A mower's track sprocket needs a bearing close behind it, held from a 5 mm side plate and in line with the gearbox inside that plate. From the plate's inner face, measured outward, the sealed 30 × 55 × 13 mm bearing ends at 73.5 mm and takes 2.6 kN across the shaft; the plate has a 66.2 mm hole, the gearbox centres on a spigot 80 mm across and 3 mm high, and four M8 screws on a 95 mm circle pass from outside into its threads. A shaft with a 36 mm collar turns inside, the gearbox already fixes that shaft endways, and outside the plate the track's lugs circle at 69 mm radius, in mud and water; 400 are needed a year.

This is a flange with a long hollow neck, which would waste much bar if turned from solid. It is sand cast in iron round a core, and only the flange, neck and seats are turned.

The flange, 124 mm across and 10 mm thick, is clamped between gearbox and plate by the gearbox's own screws. A recess of 80.1 mm centres it on the spigot, and the 66 mm neck centres in the plate. The neck carries the bearing out to its place: 2.6 kN at 67 mm is 174 N m, or about 9 MPa where the bore is 50 mm.

The bearing seat is 55.02 mm wide and 15 mm deep. The outer ring can slide in it, with 2 mm behind, so the bearing doesn't fight the gearbox over the shaft's position.

The part in OpenSCAD (millimetres):

```openscad
// Bearing housing. Centres on the reducer's spigot, and carries the track's pull into the side plate; z = 0 on that plate's inner face.

$fn = 192;
eps = 0.01;

T_SIDE = 5;
CLEAR_M8 = 9;
TRACK_X = 570;
PLATE_X = 486;
INNER_X = PLATE_X - T_SIDE;
SPIGOT_D = 80;
REDUCER_PCD = 95;
FLANGE_R = 62;
FLANGE_T = 10;
NECK_D = 66;
NECK_BORE = 50;
SHAFT_BEARING_D = 55;
SHAFT_BEARING_W = 13;
SHIM_T = 2.5;
HUB_IN = -13;
NECK_L = TRACK_X + HUB_IN - SHIM_T - INNER_X;

// Revolves corners [radius, z] about z.
module spin(profile) {
    rotate_extrude() polygon(profile);
}

// Holes from z = 0 upwards, open at both ends.
module holes(d, places, depth) {
    for (p = places)
        translate([p[0], p[1], -eps]) cylinder(d = d, h = depth + 2 * eps);
}

function ring_of(count, r, start = 0) =
    [for (k = [0 : count - 1]) r * [cos(start + 360 * k / count), sin(start + 360 * k / count)]];

NECK = [
    [NECK_D / 2 - 1, NECK_L],
    [NECK_D / 2, NECK_L - 1],
    [NECK_D / 2, 0],
    [FLANGE_R, 0],
    [FLANGE_R, -FLANGE_T]
];
RING_BORE_R = SHAFT_BEARING_D / 2 + 0.01;  // G7: the outer ring floats
RING_BORE_L = SHAFT_BEARING_W + 2;
NECK_SEAT = [
    [NECK_BORE / 2, NECK_L - RING_BORE_L],
    [RING_BORE_R, NECK_L - RING_BORE_L],
    [RING_BORE_R, NECK_L - 1],
    [RING_BORE_R + 0.5, NECK_L]
];
FLANGE_RECESS = [
    [SPIGOT_D / 2 + 0.55, -FLANGE_T],
    [SPIGOT_D / 2 + 0.05, 0.5 - FLANGE_T],
    [SPIGOT_D / 2 + 0.05, 3.5 - FLANGE_T],
    [NECK_BORE / 2, 3.5 - FLANGE_T]
];

difference() {
    spin(concat(NECK, FLANGE_RECESS, NECK_SEAT));
    translate([0, 0, -FLANGE_T])
        holes(CLEAR_M8, ring_of(4, REDUCER_PCD / 2), FLANGE_T);
}
```
